The last axis of a palletizing robot turns the gripper through a hollow reducer. A lining is needed that lets the gripper's hoses through and keeps the gear oil out of them. Heights are measured upward from the reducer's output face, which looks down.

- The output carrier has a 90 mm bore, with a recess 101 mm wide and 6 mm deep at its face. The tool flange covers that face and has an 80 mm hole.
- The part turns with the carrier, at up to 131°/s and ±350°.
- A fixed shaft seal for a 90 mm shaft sits from 161 to 173 mm.
- A zeroing feeler points radially at the part, at 191 mm. It needs a conical mark there.
- Hose bundle: 60 mm.
- Oil must not creep along the carrier's bore.

Everything here is round about one axis and has to run true in a seal, so the tube is turned from C45. The bore is 76 mm, which leaves room round the 60 mm bundle, and its ends have 1.5 mm chamfers to spare the hoses. That leaves a wall of 7 mm.

At the bottom, a collar of 100 x 5.8 mm lies against the floor of the carrier's recess. The tool flange overlaps it and keeps the tube from dropping. A collar exactly as thick as the recess is deep could, with ±0.1 mm on each, stand 0.2 mm proud and hold the flange off the carrier. At 5.8 mm it is flush at worst, and at most 0.4 mm below the carrier's face. Above the collar, a seat of 90.08 mm up to 36 mm presses into the carrier, so the tube turns with it. An O-ring groove in this seat, from 12 to 16 mm, stops oil between tube and bore.

From there up the diameter is 89.95 mm. It slips through the carrier during pressing and is the seal's running track. Turning marks would carry oil under the lip like a fine thread, so the track is plunge-ground after turning, to Ra 0.2 to 0.8 µm. The tube ends at 201 mm, just far enough to hold the feeler's mark, a 6 mm cone at 191 mm. On its way to the track the seal's lip must pass this mark and the tube's outer edge, whose chamfer is only 0.8 mm. Either could cut it, so the seal is fitted over a thin, tapered sleeve that covers both.

CAD program (OpenSCAD, mm):

```openscad
// Wrist tube.

$fn = 360;

DROP = 265;
LEAD_IN = 0.8;
BORE_LEAD_IN = 1.5;
RECESS_DEPTH = 5;
NOTCH_D = 6;
NOTCH_DEPTH = 0.5;  // of the full diameter
NOTCH_POINT = 118;  // the drill's angle
A5_GEAR_OUT = 85;  // height of the carrier's face
CORD_GROOVE = [4, 2.3];  // width, depth
TUBE_D = 90;
TUBE_BORE = 76;
TUBE_COLLAR = 100;
TUBE_COLLAR_T = 5.8;
TUBE_RECESS = 6;  // the collar never stands proud of the carrier's recess
A5_TUBE_L = 201;
FLANGE_T = 25;
RING_Z = A5_GEAR_OUT - RECESS_DEPTH + FLANGE_T - DROP;
WRIST_GAUGE_Z = -54;

TUBE_SEAT = [TUBE_D + 0.08, 36];  // diameter, end
TUBE_TRACK = TUBE_D - 0.05;
TUBE_GROOVE_Z = 12;
TUBE_NOTCH_Z = WRIST_GAUGE_Z - RING_Z + A5_GEAR_OUT;

eps = 0.1;

// The cone that a feeler drops into; its mouth is at z = 0.
module notch() {
    r = NOTCH_D / 2;
    rotate_extrude()
        polygon([
            [0, eps],
            [0, -NOTCH_DEPTH - r / tan(NOTCH_POINT / 2)],
            [r, -NOTCH_DEPTH],
            [r, eps]
        ]);
}

// Half section of the tube: x is the radius, y the height.
module tube_section(length) {
    start = TUBE_RECESS - TUBE_COLLAR_T;
    collar = TUBE_COLLAR / 2;
    seat = TUBE_SEAT[0] / 2;
    track = TUBE_TRACK / 2;
    bore = TUBE_BORE / 2;

    difference() {
        polygon([
            // outside
            [collar - LEAD_IN, start],
            [collar, start + LEAD_IN],
            [collar, TUBE_RECESS - LEAD_IN],
            [collar - LEAD_IN, TUBE_RECESS],
            [seat, TUBE_RECESS],
            [seat, TUBE_SEAT[1]],
            [track, TUBE_SEAT[1]],
            [track, length - LEAD_IN],
            [track - LEAD_IN, length],
            // inside
            [bore + BORE_LEAD_IN, length],
            [bore, length - BORE_LEAD_IN],
            [bore, start + BORE_LEAD_IN],
            [bore + BORE_LEAD_IN, start]
        ]);

        // O-ring groove
        translate([TUBE_D / 2 - CORD_GROOVE[1], TUBE_GROOVE_Z])
            square([CORD_GROOVE[1] + 1, CORD_GROOVE[0]]);
    }
}

// z = 0 is the carrier's face; the collar lies on the floor of its recess.
module cable_tube(length) {
    rotate_extrude()
        tube_section(length);
}

difference() {
    cable_tube(A5_TUBE_L);

    // the seal is fitted over a sleeve that covers it and the tube's end
    translate([-TUBE_D / 2, 0, TUBE_NOTCH_Z])
        rotate([0, -90, 0])
            notch();
}
```
